Body of a 92-way socket, soldered, washed, used at 150 °C; 2,000 yearly. Datum: board top under the pin field's middle, x rearward, mm.
- Contacts, pitch 2.54: centred rows of 13 at y ±16.51, 12 at ±13.97; columns of 11 at x ±15.24, 10 at ±13.97. Shoulders at z 2.3; below, shanks along x, 0.4 thick, 1.6 wide for 1 mm, then 1.2 (barbs 1.26) to 2 mm.
- Shaft: x 24.9, z 6; 4 mm journals, pushed forward by 275 N, within 0.03 of the contacts; 6 mm cam, 30 long, 0.95 eccentric.
- Slider: 40.5 wide, underside z 5.9. A 19 mm block passes the middle.
- Levers: from y ±26.3, half-width 5.2, flanks tapering 5°; stop level and at 98°.
- Cover at z 11.4: M2 screws, 6.7 deep, at (−25.3, 0), (32.1, 0), (−6.1, ±22.9), (12.9, ±22.9); 1.9 pegs, 3 long, at (3.4, ±22.9); 4 mm tongues over the journals.
- Board: M2 or 2-56 screws through the corners, at (−25.3, ±22.9), (32.1, ±22.9).

The 92 narrow, stepped seats decide the process: a mould forms them all at once, while milling slots 0.43 mm wide would take far too long. PPS-GF40 bears the oven and the wash.

The seats are 1.56 mm long, then 1.16 mm, so each shank presses in by 0.04 mm. The step lets the barbs pass the upper land untouched and bite only below. The floor is 1.5 mm thick, and a pad under the field brings it to the 2 mm that the seats need. Feet 0.8 mm high leave a washing gap, 0.3 mm under the pad.

A moulded saddle would not stay within 0.03 mm of the contacts. I mould the saddles tight, open upward, and mill them to 4.15 mm.

Rails carry the slider, and side bosses guide it with about 0.1 mm a side. Outside, two ribs stop the raised levers, and two rests, sloped by 5°, take the lowered ones flat.

CAD program (FreeCAD, mm):

```python
"""Base."""

import math

import FreeCAD as App
import Part
from FreeCAD import Vector

PITCH = 2.54
RING = 12  # pins along a side of the inner ring
FIELD = 35  # pads under cover and base
DRAFT = 0.5
PLAY = 0.2  # running play at moulded faces
STOCK = 0.2  # moulded onto saddles and cam slot, which are milled to their places from the pin field
LENGTH, WIDTH, BASE_H, CORNER_R = 62.4, 50.8, 11.4, 0.4
BODY_X = 3.4
FOOT, FOOT_H = 5, 0.8
FLOOR, INNER_WINDOW = 1.5, (22, 23)
SEAT, SEAT_STEP, SEAT_PLAY = 2, 1, 0.03
MOUTH_W, MOUTH_DEPTH, MOUTH_ANGLE = 0.85, 0.4, 30  # lead-ins for the contacts in base and slider
WALL, BOSS, BOSS_R = 2, 5, 1
RAIL_L, RAIL_W, RAIL_Y = 36, 1, 18.5
RIB_X, RIB_W, RIB_OUT = 17.25, 4.5, 2.6
CORE_L, CORE_W, CORE_Y, CORE_DEPTH = 2.4, 1.8, 25.7, 9.5
HOLE_X, HOLE_Y, SIDE_SCREW_X = 28.7, 22.9, 9.5
MOUNT_HOLE = 2.6  # clears M2 and 2-56 board screws
TAP_DEPTH, TAP_DRILL, PILOT_D, PILOT_DEPTH = 7.5, 1.6, 1.5, 9
PEG_HOLE = 2
SHAFT_X, SHAFT_Z = 24.9, 6
FLOOR_Z = FOOT_H + FLOOR
SCREW_D = 2
STRIP = 0.4  # beryllium copper C17200, mill-hardened TM08, yields at 1035 MPa or more
SHANK_W = 1.6
NECK_W = 1.2
SHANK_GRIP = 0.04
KNEE_H = 5.6
SLIDER_T = 2
SLIDER_Z = FLOOR_Z + KNEE_H - SLIDER_T
END_ROOM = 0.6
SHUT_ANGLE = 0
LEVER_R = 5.2
LEVER_TAPER = 5
CAM_D = 6
CAM_L = 30
CAM_ROOM = 0.3
THROW = 0.95
JOURNAL_D = 4
SADDLE_W = 4.15
TONGUE_SLOT, TONGUE_H = 4.3, BASE_H - SHAFT_Z - SADDLE_W / 2
SADDLE_X = SHAFT_X + (SADDLE_W - JOURNAL_D) / 2
SLOPE = math.tan(math.radians(DRAFT))


def grid(step_x, step_y, count_x, count_y, x=0):
    return [(x + step_x * (i - (count_x - 1) / 2), step_y * (j - (count_y - 1) / 2))
            for j in range(count_y) for i in range(count_x)]


PIN_ROWS = grid(PITCH, (RING + 1) * PITCH, RING + 1, 2) + grid(PITCH, (RING - 1) * PITCH, RING, 2)
PIN_COLUMNS = grid(RING * PITCH, PITCH, 2, RING - 1) + grid((RING - 1) * PITCH, PITCH, 2, RING - 2)
PINS = PIN_ROWS + PIN_COLUMNS
CORNERS = grid(2 * HOLE_X, 2 * HOLE_Y, 2, 2, BODY_X)
END_SCREWS = grid(2 * HOLE_X, 0, 2, 1, BODY_X)
SCREWS = END_SCREWS + grid(2 * SIDE_SCREW_X, 2 * HOLE_Y, 2, 2, BODY_X)
RIBS = grid(0, WIDTH, 1, 2, RIB_X)
RESTS = grid(0, WIDTH, 1, 2, BODY_X + (LENGTH - RIB_W) / 2)
RAILS = grid(0, 2 * RAIL_Y, 1, 2)
PEGS = grid(0, 2 * HOLE_Y, 1, 2, BODY_X)
SADDLE_BOSSES = grid(0, 2 * HOLE_Y, 1, 2, SHAFT_X - JOURNAL_D / 2)


def rectangle(length, width, x=0, y=0):
    return [Vector(x + i * length / 2, y + j * width / 2, 0)
            for i, j in ((-1, -1), (1, -1), (1, 1), (-1, 1))]


def polygon_face(points):
    return Part.Face(Part.makePolygon(points + points[:1]))


def corners(shape):
    """Corners of a flat shape, counterclockwise."""
    points = [v.Point for v in shape.removeSplitter().Faces[0].OuterWire.OrderedVertexes]
    if sum(a.cross(b).z for a, b in zip(points, points[1:] + points[:1])) < 0:
        points.reverse()
    return points


def outline(points, radius, z, inset=0):
    """Wire round square corners, which are rounded and then drawn in by inset."""
    arcs = []
    for i, point in enumerate(points):
        u = (point - points[i - 1]).normalize()
        v = (points(i + 1) if callable(points) else points[(i + 1) % len(points)]) - point
        v.normalize()
        turn = 1 if u.cross(v).z > 0 else -1  # -1 at inner corners
        r = radius - turn * inset
        inward = v - u
        corner = Vector(point.x, point.y, z) + inward * (turn * inset)
        arcs.append((corner - u * r, corner + inward * (r * (1 - math.sqrt(0.5))), corner + v * r))
    edges = []
    for i, (start, middle, end) in enumerate(arcs):
        edges.append(Part.LineSegment(arcs[i - 1][2], start).toShape())
        edges.append(Part.Arc(start, middle, end).toShape())
    return Part.Wire(edges)


def drafted(points, radius, z, height):
    return Part.makeLoft([outline(points, radius, z),
                          outline(points, radius, z + height, abs(height) * SLOPE)], True, True)


def slot_outline(centre, half, radius):
    """Slot whose end arcs are centred at half to either side of the centre."""
    along = Vector(half).normalize() * radius
    side = Vector(-along.y, along.x, 0)
    a, b = centre + half, centre - half
    return Part.Wire([
        Part.Arc(a - side, a + along, a + side).toShape(),
        Part.LineSegment(a + side, b + side).toShape(),
        Part.Arc(b + side, b - along, b - side).toShape(),
        Part.LineSegment(b - side, a - side).toShape(),
    ])


def drafted_slot(centre, half, radius, height):
    return Part.makeLoft([slot_outline(centre, half, radius),
                          slot_outline(centre + Vector(0, 0, height), half, radius - abs(height) * SLOPE)],
                         True, True)


def drafted_hole(diameter, depth, x, y):
    return Part.makeCone(diameter / 2, diameter / 2 - depth * SLOPE, depth,
                         Vector(x, y, BASE_H), Vector(0, 0, -1))


def saddle(width, depth, slope=0):
    """Round-bottomed groove across the base, its arc centred at depth."""
    y, z, r = -WIDTH / 2, BASE_H - depth, width / 2
    top = r + depth * slope
    left, right = Vector(SADDLE_X - r, y, z), Vector(SADDLE_X + r, y, z)
    arc = Part.Arc(left, Vector(SADDLE_X, y, z - r), right).toShape()
    sides = Part.makePolygon([right, Vector(SADDLE_X + top, y, BASE_H), Vector(SADDLE_X - top, y, BASE_H), left])
    return Part.Face(Part.Wire([arc] + sides.Edges)).extrude(Vector(0, WIDTH, 0))


def contact_seat():
    # stepped, so that the barbs pass the upper land untouched
    thickness = STRIP + SEAT_PLAY
    shank, neck = [
        Part.makeBox(width - SHANK_GRIP, thickness, depth,
                     Vector(-(width - SHANK_GRIP) / 2, -thickness / 2, -depth))
        for width, depth in ((SHANK_W, SEAT_STEP), (NECK_W, SEAT))
    ]
    # lead-in
    length = SHANK_W - SHANK_GRIP
    top = MOUTH_W / 2
    bottom = top - MOUTH_DEPTH * math.tan(math.radians(MOUTH_ANGLE))
    mouth = polygon_face([
        Vector(-length / 2, -bottom, -MOUTH_DEPTH),
        Vector(-length / 2, bottom, -MOUTH_DEPTH),
        Vector(-length / 2, top, 0),
        Vector(-length / 2, -top, 0),
    ]).extrude(Vector(length, 0, 0))
    return shank.fuse([neck, mouth]).removeSplitter()


def base_moulding():
    seat = contact_seat()

    # rests, sloped so that the shut levers lie flat on them
    shut_flank = App.Placement(Vector(SHAFT_X, 0, SHAFT_Z),
                               App.Rotation(Vector(0, 1, 0), -SHUT_ANGLE - LEVER_TAPER))
    above = Part.makeBox(LENGTH, 2 * WIDTH, LENGTH, Vector(-LENGTH / 2, -WIDTH, -LEVER_R))
    above = above.transformed(shut_flank.toMatrix())
    rests = [
        Part.Face(outline(rectangle(RIB_W, 2 * RIB_OUT, x, y), CORNER_R, 0))
        .extrude(Vector(0, 0, SHAFT_Z)).cut(above)
        for x, y in RESTS
    ]

    # stops for the open levers
    ribs = [polygon_face(rectangle(RIB_W, 2 * RIB_OUT, x, y)) for x, y in RIBS]
    plan = corners(polygon_face(rectangle(LENGTH, WIDTH, BODY_X)).fuse(ribs))
    body = drafted(plan, CORNER_R, FOOT_H, BASE_H - FOOT_H)

    # the feet leave a gap for washing the board
    slab = Part.Face(outline(plan, CORNER_R, 0)).extrude(Vector(0, 0, FOOT_H))
    feet = [polygon_face(rectangle(FOOT, FOOT, x, y)) for x, y in CORNERS + END_SCREWS] + ribs
    feet = [slab.common(foot.extrude(Vector(0, 0, FOOT_H))) for foot in feet]
    base = body.fuse(rests + feet).removeSplitter()

    # the ribs are cored from below
    cores = [
        drafted_slot(Vector(x, y, 0), Vector(0, (CORE_L - CORE_W) / 2, 0), CORE_W / 2, CORE_DEPTH)
        for x, y in grid(0, 2 * CORE_Y, 1, 2, RIB_X)
    ]
    base = base.cut(cores)

    # the side bosses guide the slider
    bosses = [polygon_face(rectangle(BOSS, BOSS, x, y)) for x, y in CORNERS + SCREWS + PEGS + SADDLE_BOSSES]
    tray = corners(polygon_face(rectangle(LENGTH - 2 * WALL, WIDTH - 2 * WALL, BODY_X)).cut(bosses))
    base = base.cut(drafted(tray, BOSS_R, BASE_H, FLOOR_Z - BASE_H))

    # rails under the slider
    rails = [
        drafted_slot(Vector(x, y, FLOOR_Z), Vector((RAIL_L - RAIL_W) / 2, 0, 0), RAIL_W / 2, SLIDER_Z - FLOOR_Z)
        for x, y in RAILS
    ]
    base = base.fuse(rails).removeSplitter()
    base = base.makeFillet(CORNER_R, [e for e in base.Edges if abs(e.CenterOfMass.z - FLOOR_Z) < PLAY])

    # a pad deepens the contacts' seats
    pad = drafted(rectangle(FIELD, FIELD + 2 * RAIL_W), BOSS_R, FOOT_H, FLOOR - SEAT)
    base = base.fuse(pad).removeSplitter()
    base = base.cut(drafted(rectangle(*INNER_WINDOW), CORNER_R, FLOOR_Z, -FLOOR_Z))
    base = base.cut([seat.translated(Vector(x, y, FLOOR_Z)) for x, y in PINS])

    # trough under the cam
    reach = CAM_L / 2 + END_ROOM
    base = base.cut(Part.makeCylinder(CAM_D / 2 + THROW + CAM_ROOM, 2 * reach,
                                      Vector(SHAFT_X, -reach, SHAFT_Z), Vector(0, 1, 0)))

    # saddles for the camshaft
    base = base.cut(saddle(SADDLE_W - 2 * STOCK, BASE_H - SHAFT_Z, SLOPE))

    holes = [drafted_hole(MOUNT_HOLE, BASE_H, x, y) for x, y in CORNERS]
    holes += [drafted_hole(PILOT_D, PILOT_DEPTH, x, y) for x, y in SCREWS]
    # a hole and a slot for the cover's pegs
    holes.append(drafted_hole(PEG_HOLE, PILOT_DEPTH, *PEGS[0]))
    holes.append(drafted_slot(Vector(*PEGS[1], BASE_H), Vector(0, PLAY / 2, 0), PEG_HOLE / 2, -PILOT_DEPTH))
    return base.cut(holes).removeSplitter()


base = base_moulding()
# the saddles as milled, wider where the cover's tongues enter
base = base.cut(saddle(SADDLE_W, BASE_H - SHAFT_Z))
base = base.cut(saddle(TONGUE_SLOT, TONGUE_H))
for diameter, depth in ((TAP_DRILL, PILOT_DEPTH), (SCREW_D, TAP_DEPTH)):
    base = base.cut([Part.makeCylinder(diameter / 2, depth, Vector(x, y, BASE_H), Vector(0, 0, -1))
                     for x, y in SCREWS])

result = base.removeSplitter()
Part.show(result)
```
